When a technician lifts a knife blade, this part must short a current transformer before the blade leaves its jaw at 17°. It should grip the blade by 13°, with about 12 N a side, and stop it at 32° still gripped, against up to 85 N. From the centre of its underside, the blade's pivot is 17.5 mm behind and 21 mm up; the blade is 1.6 mm thick and 11 mm high. Shut, it lies 5.3° below level and must be 3 mm clear all round. The part stands on a copper link 9.5 mm wide, over a #8-32 screw from below. It carries 30 A and may be 14.6 mm wide. Brazing isn't available, and 30,000 are wanted a year.

The clip has two states at two heights: free below, gripping above. A strip of half-hard brass, 9.5 x 1.5 mm, is bent into a bow 11.3 mm wide inside, which leaves 3.2 mm around the shut blade. Its legs then close to a neck 31.5 mm up. At 12.5° the blade's back has reached 31.6 mm at the clip's front edge, so the grip is made 4.5° before the jaw lets go.

The neck is drawn 1.59 mm wide for a 1.6 mm blade, so the grip comes from coining, which sets each leg in by 1°; the 12 N is to be tested. Set in, the empty legs come 0.37 mm nearer to the shut blade than the 3.55 mm drawn, which gives the 3.2 mm. With bow and neck 0.3 mm lower they would leave only 2.97 mm, just short of the 3 mm needed and with nothing for tolerance. Two legs give 28.5 mm², about 1 A/mm².

The right leg carries on into a tab, 4 mm wide, folded over the blade at the height it reaches at 32°. With 85 N at 2.5 mm from the leg, the tab's root sees about 140 MPa. That leg leans away by 6° above the neck, so all but 0.3 mm of the blade's thickness lies under the tab's flat, not its bend. A drawn, tapped collar takes the screw.

CAD program (OpenSCAD, mm):

```openscad
// Shorting clip.

$fn = 96;
eps = 0.01;

CONTACT_Y = 17.5;
SCREW_D = 4.17;
CHANNEL_T = 1.5;
CHANNEL_R = 1.2;
CHANNEL_W = 14.3;
FLANGE_X = (CHANNEL_W - CHANNEL_T) / 2;
COLLAR_H = 1.5;  // drawn and tapped for the contact screw
BLADE_T = 1.6;
BLADE_W = 11;
PIVOT_H = 20;
SHORTED = 32;
EDGE_Y = BLADE_W / 2;
CHEEK_X = (BLADE_T + CHANNEL_T) / 2;
LEAF_T = 1;
CLIP_W = 9.5;
CLIP_BOW_Z = 25.8;  // keeps the empty legs, set in by 1 degree, 3 mm clear of the shut blade
CLIP_NECK_Z = 30.8;
CLIP_H = 37.3;
TAB_W = 4;
TAB_L = 7.5;
TAB_Y = -1.25;
TAB_LEAN = 6;
NECK_IN = 0.1;
TAB_Z = LEAF_T + PIVOT_H + (CONTACT_Y - TAB_Y + TAB_W / 2) * tan(SHORTED) + EDGE_Y / cos(SHORTED);
TAB_KNEE_Z = TAB_Z + CHANNEL_T / 2 - CHANNEL_T * tan(TAB_LEAN);
TAB_KNEE_X = CHEEK_X - NECK_IN + (TAB_KNEE_Z - CLIP_NECK_Z) * tan(TAB_LEAN);
CLIP = [
    [-CHEEK_X, CLIP_H],
    [-CHEEK_X, CLIP_NECK_Z],
    [-FLANGE_X, CLIP_BOW_Z],
    [-FLANGE_X, CHANNEL_T / 2],
    [FLANGE_X, CHANNEL_T / 2],
    [FLANGE_X, CLIP_BOW_Z],
    [CHEEK_X - NECK_IN, CLIP_NECK_Z],
    [TAB_KNEE_X, TAB_KNEE_Z],
    [TAB_KNEE_X - TAB_L, TAB_KNEE_Z + TAB_L * tan(TAB_LEAN)]
];

function heading(a, b) = atan2(b[1] - a[1], b[0] - a[0]);
function along(h) = [cos(h), sin(h)];
function left(h) = [-sin(h), cos(h)];

// The arc at corner b between a and c, for a middle radius r, shifted d to the left of the path.
function bend(a, b, c, r, d) =
    let (
        h = heading(a, b),
        turn = (heading(b, c) - h + 540) % 360 - 180,
        s = sign(turn),
        centre = b - r * tan(abs(turn) / 2) * along(h) + s * r * left(h),
        n = ceil($fn * abs(turn) / 360)
    )
    [for (i = [0:n]) centre - (s * r - d) * left(h + turn * i / n)];

// One side of the strip, d to the left of the path.
function side(path, r, d) =
    let (n = len(path))
    concat(
        [path[0] + d * left(heading(path[0], path[1]))],
        [for (i = [1:n - 2]) each bend(path[i - 1], path[i], path[i + 1], r, d)],
        [path[n - 1] + d * left(heading(path[n - 2], path[n - 1]))]
    );

// The section of a strip whose middle follows path, bent to an inside radius at each corner.
module bent(path, thickness, radius) {
    near = side(path, radius + thickness / 2, thickness / 2);
    far = side(path, radius + thickness / 2, -thickness / 2);
    polygon(concat(near, [for (i = [len(far) - 1:-1:0]) far[i]]));
}

// A contact with a tapped collar drawn up from its floor at the origin.
module collared() {
    difference() {
        union() {
            children();
            cylinder(d = SCREW_D + CHANNEL_T, h = CHANNEL_T + COLLAR_H);
        }
        translate([0, 0, -eps])
            cylinder(d = SCREW_D, h = CHANNEL_T + COLLAR_H + 2 * eps);
    }
}

module clip() {
    difference() {
        rotate([90, 0, 0])
            linear_extrude(CLIP_W, center = true)
                bent(CLIP, CHANNEL_T, CHANNEL_R);
        translate([0, 0, CLIP_H])
            linear_extrude(TAB_L)
                difference() {
                    square(CHANNEL_W, center = true);
                    translate([0, TAB_Y])
                        square([CHANNEL_W + 2 * eps, TAB_W], center = true);
                }
    }
}

collared() clip();
```
